A small drone is switched on by a finger on its back. This part carries the push from the outer cover to a switch on the circuit board below. Heights are from the aircraft's floor; plan positions are from the switch's axis.

- Switch plunger: 2.2 mm across, top at 32.3 mm, stroke 0.15 mm, force 1.6 N.
- Cover: round hole of 6.1 mm on the same axis. Its inner rim, 8 mm across, faces down at 38.8 mm; the outer skin is at about 40.7 mm.
- Cover boss 12 mm ahead of the axis: face at 37.5 mm, with a pilot 3.35 mm deep for a 1.4 x 4 mm thread-forming screw.
- The part must not fall out, rattle or hold the switch down.
- A thumb may press with 50 N.
- 100,000 a year.

The button has to be held captive yet move only 0.15 mm, so button and spring are one ABS moulding. An arm 3 mm wide and 1 mm thick runs to an eye on the cover's boss. Bending it through the stroke takes about 0.3 N, little beside the switch's 1.6 N.

The cap is 5.8 mm across in the 6.1 mm hole. It ends at 41.2 mm, about 0.5 mm proud, with a dished top for the finger. A 7.6 mm flange below it cannot pass the hole. The flange stops 0.3 mm under the cover's rim. A cover that sits 0.15 mm low bends the arm and presses the switch with about 0.3 N, too little to close it. But the arm's end tilts as it bends, and the flange's far edge meets the rim when the cover is just under 0.2 mm low. Any lower, and the cover holds the switch down. The heights of cover, board and switch must therefore add up to no more than 0.15 mm low, which is to be measured on the first mouldings; if they exceed it, the stem must be shortened by the excess.

The stem reaches down to the plunger at 32.3 mm. Its tip is 2.4 mm across and covers the 2.2 mm plunger, where 50 N gives 13 MPa. The eye is 1.2 mm thick and leaves 2.8 mm of the screw in the boss.

CAD program (CadQuery, mm):

```python
"""Power button."""

import cadquery as cq

WALL = 1.0
GAP = 0.1
SMALL = dict(d=1.4, head=2.7, high=1.16, pilot=1.1, clear=1.6, boss=3.2, pocket=3.1)
BUTTON_D = 5.8
BUTTON_TOP = 41.2
BUTTON_SEAT = 38.8
BUTTON_FLANGE = 7.6
BUTTON_STEM = 2.6
BUTTON_PLAY = 0.3
BUTTON_ARM, BUTTON_EYE = (3, 12), (4.4, 1.2)  # the spring arm by which it is screwed to the top cover
BUTTON_ARM_Z = BUTTON_SEAT - BUTTON_PLAY - WALL
BOARD_Z, BOARD_THICK = 29, 0.8
SWITCH_HIGH = 2.5

SWITCH_TOP = BOARD_Z + BOARD_THICK + SWITCH_HIGH


def make_power_button():
    r, flange, stem, seat = BUTTON_D / 2, BUTTON_FLANGE / 2, BUTTON_STEM / 2, BUTTON_SEAT - BUTTON_PLAY
    rounding = 0.4
    button = (
        cq.Workplane("XZ")
        .moveTo(0, SWITCH_TOP)
        .lineTo(stem - GAP, SWITCH_TOP)
        .lineTo(stem, BUTTON_ARM_Z)
        .lineTo(flange, BUTTON_ARM_Z)
        .lineTo(flange, seat)
        .lineTo(r, seat)
        .lineTo(r, BUTTON_TOP - rounding)
        .tangentArcPoint((r - rounding, BUTTON_TOP), relative=False)
        .lineTo(r - 0.9, BUTTON_TOP)
        .lineTo(r - 2, BUTTON_TOP - 0.5)
        .lineTo(0, BUTTON_TOP - 0.5)
        .close()
        .revolve(360, (0, 0), (0, 1))
    )
    (wide, long), (eye, high) = BUTTON_ARM, BUTTON_EYE
    arm = cq.Workplane("XY", origin=(0, 0, BUTTON_ARM_Z)).center(0, -long / 2).rect(wide, long).extrude(-WALL)
    end = cq.Workplane("XY", origin=(0, -long, BUTTON_ARM_Z))
    return (
        button
        .union(arm)
        .union(end.circle(eye / 2).extrude(-high))
        .cut(end.circle(SMALL["clear"] / 2).extrude(-high))
    )


result = make_power_button()
```
